A belt drives the reducer in a robot's wrist. Design the pulley on the reducer's input.

- Belt: HTD 3M, 9 mm wide, from a flanged pulley with 40 teeth on a motor that may turn 6,000 rpm at most. The input has to reach 5,070 rpm and take 0.64 N m at peak.
- The input ends in a round boss, 36 mm across. Its end face is the datum, with six M3 threads on a 29 mm circle. The fixed case begins 4 mm below that face.
- The belt's middle runs 6 mm above the datum. Another pulley turns 13 mm above it.
- A 20 mm tube, which swings slowly with the wrist, passes through the middle.

We can buy toothed bar. 600 a year.

The boss decides the number of teeth. The pulley is centred by a 36 mm recess, and with 40 teeth the grooves would cut into it: their floor lies at a radius of 17.4 mm, inside the recess's 18. With 44 teeth the floor is at 19.3 mm and 1.3 mm of wall remain. The motor then turns 5,070 × 44/40, or nearly 5,600 rpm, within its limit.

The recess is 2 mm deep, which leaves 2 mm to the case. Above the datum the pulley is 12 mm high: 1.5 mm on each side of the belt, and 1 mm below the next pulley. It has no flanges, since the motor's pulley guides the belt.

The 21 mm bore clears the tube by 0.5 mm all round. Six M3 heads are sunk 4.5 mm deep, so nothing stands out. It is turned from toothed 6061-T6 bar, then drilled and counterbored.

The model, in build123d:

```python
"""Tilt pulley. Z runs along its axis, away from the reducer; the datum, the end face of the input's boss, lies at z = 85."""

import math
from dataclasses import dataclass
from build123d import *

SPOT_FACE = 2
LEAD_IN = 0.5
CENTRE = (0, 0)
PITCH = {3: 0.5, 4: 0.7, 5: 0.8, 6: 1, 8: 1.25, 10: 1.5, 12: 1.75, 16: 2}
TAP_DRILL = {3: 2.5, 4: 3.3, 5: 4.2, 6: 5, 8: 6.8, 10: 8.5, 12: 10.2, 16: 14}
CLEARANCE = {3: 3.4, 4: 4.5, 5: 5.5, 6: 6.6, 8: 9, 10: 11, 12: 13.5, 16: 18}
COUNTERBORE = {3: 6, 4: 8, 5: 10, 6: 11, 8: 15, 10: 18, 16: 34}
WASHER = {5: (5.3, 10, 1), 6: (6.4, 12, 1.6), 8: (8.4, 16, 1.6)}  # ISO 7089
DRILL_POINT = 140


def point(axis, level, spot=CENTRE):
    u, v = spot
    return Vector({"X": (level, u, v), "Y": (u, level, v), "Z": (u, v, level)}[axis[-1]])


def sense(way):
    return -1 if way[0] == "-" else 1


def opposite(way):
    return ("+" if way[0] == "-" else "-") + way[1]


def level_plane(axis, level):
    return {"X": Plane.YZ.offset(level), "Y": Plane.XZ.offset(-level), "Z": Plane.XY.offset(level)}[axis[-1]]


def seat(way, level, spot=CENTRE, turn=0):
    """The place on a face, with its z along the way."""
    return Plane(point(way, level, spot), point(way, 0, (1, 0)), point(way, sense(way))).location * Rot(0, 0, turn)


def polar(radius, angle, centre=CENTRE):
    return (centre[0] + radius * math.cos(math.radians(angle)), centre[1] + radius * math.sin(math.radians(angle)))


def bolt_circle(across, count, centre=CENTRE, first=0):
    return [polar(across / 2, first + 360 * k / count, centre) for k in range(count)]


def outline(corners):
    """The face inside a polygon with rounded corners."""
    spots, ends, edges = [Vector(c[0], c[1]) for c in corners], [], []
    for k, corner in enumerate(corners):
        here = spots[k]
        back, on = (spots[k - 1] - here).normalized(), (spots[(k + 1) % len(spots)] - here).normalized()
        radius, half = corner[2] if len(corner) > 2 else 0, math.radians(back.get_angle(on)) / 2
        ends.append([here + way * (radius / math.tan(half)) for way in (back, on)])
        if radius:
            crown = here + (back + on).normalized() * (radius / math.sin(half) - radius)
            edges.append(Edge.make_three_point_arc(ends[-1][0], crown, ends[-1][1]))
    edges += [Edge.make_line(a[1], b[0]) for a, b in zip(ends, ends[1:] + ends[:1]) if (a[1] - b[0]).length > 1e-6]
    return Face(Wire.combine(edges, 1e-5)[0])


def as_face(shape):
    return outline(shape) if isinstance(shape, list) else shape


def pad(axis, start, end, shape, draft=0, edge=0, mode=Mode.ADD):
    """An extrusion from one level to another; it narrows by the draft, and its far edge may be rounded."""
    face, way = level_plane(axis, start) * as_face(shape), point(axis, end - start)
    if face.normal_at().dot(way) < 0:
        face = -face
    solid = Solid.extrude(face, way)
    if draft:
        walls = [f for f in solid.faces() if abs(f.normal_at().dot(way.normalized())) < 0.5]
        solid = solid.draft(walls, Plane(point(axis, start), z_dir=way), draft)
    if edge:
        solid = solid.fillet(edge, solid.faces().sort_by(Axis((0, 0, 0), way))[-1].edges())
    return feature(solid, mode)


def spun(profile, axis="Z", centre=CENTRE, mode=Mode.ADD):
    """A body of revolution; the profile's corners are (radius, level)."""
    solid = Solid.revolve(Plane.XZ * outline(profile), 360, Axis.Z)
    return feature(seat("+" + axis, 0, centre, 0 if axis == "Z" else 200) * solid, mode)


def feature(solid, mode):
    if mode != Mode.PRIVATE:
        add(solid, mode=mode)
    return solid


@dataclass
class Holes:
    """A pattern of holes: "drill" through, "sink" with a flat floor, "cone" for a countersunk head, "tap" or "ream"."""
    way: str
    level: float
    spots: list
    across: float
    depth: float
    kind: str = "drill"
    blind: bool = True
    fine: float = 0  # the pitch, if it isn't the coarse one

    @property
    def pitch(self):
        return self.fine or PITCH[self.across]

    @property
    def pilot(self):
        if self.fine:
            return self.across - self.fine
        return TAP_DRILL[self.across] if self.kind == "tap" else round(self.across - 0.2, 1)

    @property
    def pilot_depth(self):
        return self.depth + (2 * self.pitch if self.kind == "tap" else 1)

    def solids(self):
        r = self.across / 2
        profile = [(0, 0), (r, 0), (r - self.depth * (self.kind == "cone"), -self.depth), (0, -self.depth)]
        if self.kind in ("tap", "ream") and self.blind:
            core = self.pilot / 2
            tip = core / math.tan(math.radians(DRILL_POINT / 2))
            profile[3:] = [(core, -self.depth), (core, -self.pilot_depth), (0, -self.pilot_depth - tip)]
        hole = spun(profile, mode=Mode.PRIVATE)
        return [seat(self.way, self.level, s) * hole for s in self.spots]

    def threads(self):
        floor = self.level - sense(self.way) * self.depth
        return [{"male": False, "d": self.across, "pitch": self.pitch, "from": list(point(self.way, self.level, s)), "to": list(point(self.way, floor, s))} for s in self.spots if self.kind == "tap"]


@dataclass
class Screws:
    """A screwed joint: the heads lie toward the way, one grip beyond the joint's face."""
    way: str
    face: float
    spots: list
    size: int
    length: int
    grip: float
    standard: str = "ISO4762"

    @property
    def head(self):
        return self.face + sense(self.way) * self.grip

    def tapped(self, through=0):
        depth = through or math.ceil(self.length - self.grip + 1.5 * PITCH[self.size])
        return Holes(self.way, self.face, self.spots, self.size, depth, "tap", not through)

    def clear(self, beyond=0):
        return Holes(opposite(self.way), self.face, self.spots, CLEARANCE[self.size], self.grip + beyond)

    def clear_from_head(self):
        return Holes(self.way, self.head, self.spots, CLEARANCE[self.size], self.grip)

    def sunk(self, depth):
        return Holes(self.way, self.head + sense(self.way) * depth, self.spots, COUNTERBORE[self.size], depth, "sink")

    @property
    def washer_seat(self):
        return self.head - sense(self.way) * WASHER[self.size][2]

    def spot_faced(self, across):
        return Holes(self.way, self.washer_seat + sense(self.way) * SPOT_FACE, self.spots, across, SPOT_FACE, "sink")

    def places(self):
        return [seat(self.way, self.head, s) for s in self.spots]


def machine(cuts):
    if cuts:
        add([solid for cut in cuts for solid in cut.solids()], mode=Mode.SUBTRACT)


@dataclass
class Turned:
    """A turned piece along z from the start; outside and inside are steps (diameter, up to z). Its edges are chamfered."""
    start: float
    outside: list
    inside: list = ()
    edge: float = LEAD_IN
    cones: list = ()  # (z, drop in radius, length), in place of the outer chamfer at that z

    @property
    def end(self):
        return self.outside[-1][1]

    def contour(self, inner=False):
        steps, out = (self.inside, -1) if inner else (self.outside, 1)
        corners, z, cones = [], self.start, {c[0]: c[1:] for c in self.cones if not inner}
        for k, (across, to) in enumerate(steps):
            r = across / 2
            drops = [out * (r - steps[j][0] / 2) if 0 <= j < len(steps) else r for j in (k - 1, k + 1)]
            a, b = (min(self.edge, drop / 2, (to - z) / 3) if drop > 0.3 else 0 for drop in drops)
            (a, rise), (b, fall) = cones.get(z, (a, a)) if a else (0, 0), cones.get(to, (b, b)) if b else (0, 0)
            corners += [(r - out * a, z), (r, z + rise)] if a else [(r, z)]
            corners += [(r, to - fall), (r - out * b, to)] if b else [(r, to)]
            z = to
        return corners or [(0, self.start), (0, self.end)]

    def profile(self):
        return self.contour() + self.contour(True)[::-1]


BELT_PITCH = 3
WRIST_PULLEY = 44
WAVE_INPUT = 36
WAVE_BORE = 21
WAVE_END = 85
PULLEY_WIDTH = 12
BELT_LAND = 0.38
GROOVE = (1.9, 1.3)


def pulley_radius(teeth):
    return BELT_PITCH * teeth / 2 / math.pi - BELT_LAND


def pulley_section(teeth):
    with BuildSketch() as section:
        Circle(pulley_radius(teeth))
        with PolarLocations(pulley_radius(teeth), teeth):
            SlotOverall(2 * GROOVE[1], GROOVE[0], mode=Mode.SUBTRACT)
    return section.face()


PULLEY_SCREWS = Screws("+Z", WAVE_END, bolt_circle(29, 6), 3, 12, 7.5)
TILT_PULLEY = Turned(WAVE_END - 2, [(2 * pulley_radius(WRIST_PULLEY) + 1, WAVE_END + PULLEY_WIDTH)], [(WAVE_INPUT, WAVE_END), (WAVE_BORE, WAVE_END + PULLEY_WIDTH)], 0.3)
TILT_PULLEY_CUTS = [PULLEY_SCREWS.sunk(PULLEY_WIDTH - PULLEY_SCREWS.grip), PULLEY_SCREWS.clear_from_head()]

with BuildPart() as pulley:
    pad("Z", TILT_PULLEY.start, TILT_PULLEY.end, pulley_section(WRIST_PULLEY))
    spun(TILT_PULLEY.profile(), mode=Mode.INTERSECT)
    machine(TILT_PULLEY_CUTS)

result = pulley.part
```
